Design the piece that ties the upper part of a slotted wall to the base plate. The wall carries two guide bars for a sliding carriage, and a long slot between them leaves the part above it hanging free. One roller pushes the upper bar upward with about 1.5 kN anywhere along the wall. Six pieces stand along each of two walls: 2,400 a year.

Cross-section, with x from the vehicle's middle and z from the floor:
- Wall: inner face at x = 114.
- Guide bars: 15 × 15 mm, against that face, at z = 61 to 76 and 102.4 to 117.4. They are slid in lengthwise after welding.
- Rollers run between the bars and reach inward to x = 101.
- A chain anchor passes with its side at x = 81.
- Base plate: top at z = 27.
- A ledge lies over the piece, underside at z = 125.

The weldment is steel and painted.

The tie has to go round both bars and the rollers, so it is a C, open to the wall. Laser-cut from 15 mm plate, it needs no machining, and it is welded to base plate, wall and ledge.

The web runs from x = 85 to 98.5. That leaves 4 mm to the passing anchor and 2.5 mm to the rollers. The recess is 0.5 mm larger than the bars on each free side, so they slide in after welding.

The weakest place is the upper arm, which has only 7.1 mm of height between the upper bar and the ledge. If one post takes the whole 1.5 kN at the wall's face, 15.5 mm from the arm's root, the stress is 1,500 × 15.5 / (15 × 7.1² / 6) = about 185 MPa. That would be close to mild steel's yield, so the post is S355.

The model, in FreeCAD:

```python
"""Guide post."""

import FreeCAD as App
import Part
from FreeCAD import Vector

BASE_Z, BASE_T = 15, 12
FLOOR = BASE_Z + BASE_T
CENTRE_X = 122
CENTRE_T = 8
TRACK_Z = 89
TRACK_D = 26
GUIDE = 15
GUIDE_PLAY = 0.4
GUIDE_X = CENTRE_X - CENTRE_T - GUIDE
GUIDE_ZS = (TRACK_Z - (TRACK_D + GUIDE) / 2, TRACK_Z + (TRACK_D + GUIDE) / 2 + GUIDE_PLAY)
POST_X = 85
POST_TOP = 125
POST_T = 15


def rect(x0, x1, y0, y1):
    return Part.Face(Part.makePolygon([Vector(x, y, 0) for x, y in ((x0, y0), (x1, y0), (x1, y1), (x0, y1), (x0, y0))]))


def make_guide_post():
    """Ties the wall above the slot to the base plate, round the guides. Drawn lying flat: x is from the vehicle's middle, y is the height from the floor, and the thickness goes along z."""
    wall = CENTRE_X - CENTRE_T
    post = rect(POST_X, wall, FLOOR, POST_TOP).extrude(Vector(0, 0, POST_T))
    slot = rect(GUIDE_X - 0.5, wall, GUIDE_ZS[0] - GUIDE / 2 - 0.5, GUIDE_ZS[1] + GUIDE / 2 + 0.5).extrude(Vector(0, 0, POST_T))
    return post.cut(slot).removeSplitter()


result = make_guide_post()
Part.show(result)
```
